To close a robot's jaws, a gearmotor turns this screw, which draws a bronze nut toward the motor with up to 2.37 kN and must hold that pull with the motor off; 60 are needed a year, and its front end works in rain and grit. From the motor's face forward, the keyed 8 mm shaft with its 3 mm key ends at 22 mm, a thrust washer ends at 6.5 mm, a 10 x 24 x 9 thrust bearing starts at 26 mm and a lip seal for a 10 mm shaft covers 35 to 39 mm, while the 14 mm long nut has its middle at 51.5 mm with the jaws closed and 66.6 mm with them open. The motor gives 3 N m, and the bore round its shaft is 33 mm wide, with a key hole at 14 mm. The heads of the motor's four M3 screws stand in that bore from 5 to 8 mm, and leave a circle of 20.5 mm free between them.

The screw must not run back. A 10 mm thread with 2 mm lead climbs at about 4 degrees, well under the friction angle of some 10, and 2.37 kN takes about 2.6 N m of the motor's 3. I turn it from 304 stainless, since the front half stands in the wet.

Closing pulls the screw forward. A 19.5 mm collar, from 6.6 to 26 mm, passes that pull to the ball thrust bearing; opening loads only the washer behind. The collar is also the coupling: an 8 mm socket with a 3.06 mm keyway takes the shaft, and an M4 set screw at 14 mm, in line with the key hole, holds it.

The thread's core of about 7.5 mm sees 2,370 / 44 = 54 MPa of tension, and 31 MPa of shear from the 2.6 N m. Together that is √(54² + 3 x 31²) = about 76 MPa, against a yield of some 205 for 304. The screw ends at 70 mm. With the jaws closed the nut is fully on it; with them wide open it overhangs by 3.6 mm, which leaves about 9 mm of full thread.

CAD program (CadQuery, mm):

```python
"""Lead screw. Its collar bears on the thrust bearing when the jaws close, and on a thrust washer when they open.

z runs forward, and the motor's face lies at z = 16: take 16 off each z here to get the distance from that face.
"""

import cadquery as cq

EDGE = 0.5  # lead-in on turned edges
SMALL_MOTOR_REACH = 22
SMALL_SHAFT, SMALL_KEY = 8, dict(width=3.06, depth=1.4)  # DIN 6885 A, keyway 3 D10: the hub slides on, and a set screw holds it
GRIP_MOTOR_Z = 16
SCREW_D = 10
SCREW_Z = 22.6
SCREW_COLLAR_Z = 42
SCREW_END = 86
SCREW_SET_Z = 30
SCREW_COLLAR_D = 19.5


def drill(d, depth):
    """Pointed drill that runs up from z = 0."""
    return (
        cq.Workplane("XZ")
        .polyline([(0, 0), (d / 2, 0), (d / 2, depth), (0, depth + 0.3 * d)])
        .close()
        .revolve(360, (0, 0, 0), (0, 1, 0))
    )


def hub_keyway(bore, low, high, width, depth):
    return cq.Workplane("XY", origin=(0, 0, low)).box(
        bore / 2 + depth, width, high - low, centered=(False, True, False)
    )


screw = (
    cq.Workplane("XY", origin=(0, 0, SCREW_Z))
    .circle(SCREW_COLLAR_D / 2)
    .extrude(SCREW_COLLAR_Z - SCREW_Z)
    .faces("<Z").edges().chamfer(0.3)
    .faces(">Z").edges().chamfer(EDGE)
    .faces(">Z").workplane()
    .circle(SCREW_D / 2)
    .extrude(SCREW_END - SCREW_COLLAR_Z)
    .faces(">Z").edges().chamfer(1.3)
)
bore = drill(SMALL_SHAFT, GRIP_MOTOR_Z + SMALL_MOTOR_REACH - SCREW_Z + 1).translate((0, 0, SCREW_Z))
keyway = hub_keyway(SMALL_SHAFT, SCREW_Z, GRIP_MOTOR_Z + SMALL_MOTOR_REACH - 1, **SMALL_KEY)
set_hole = (
    cq.Workplane("XZ", origin=(0, SCREW_COLLAR_D / 2, SCREW_SET_Z))
    .circle(4 / 2)
    .extrude(SCREW_COLLAR_D / 2 - 2.5)
)

result = screw.cut(bore).cut(keyway).cut(set_hole)
```
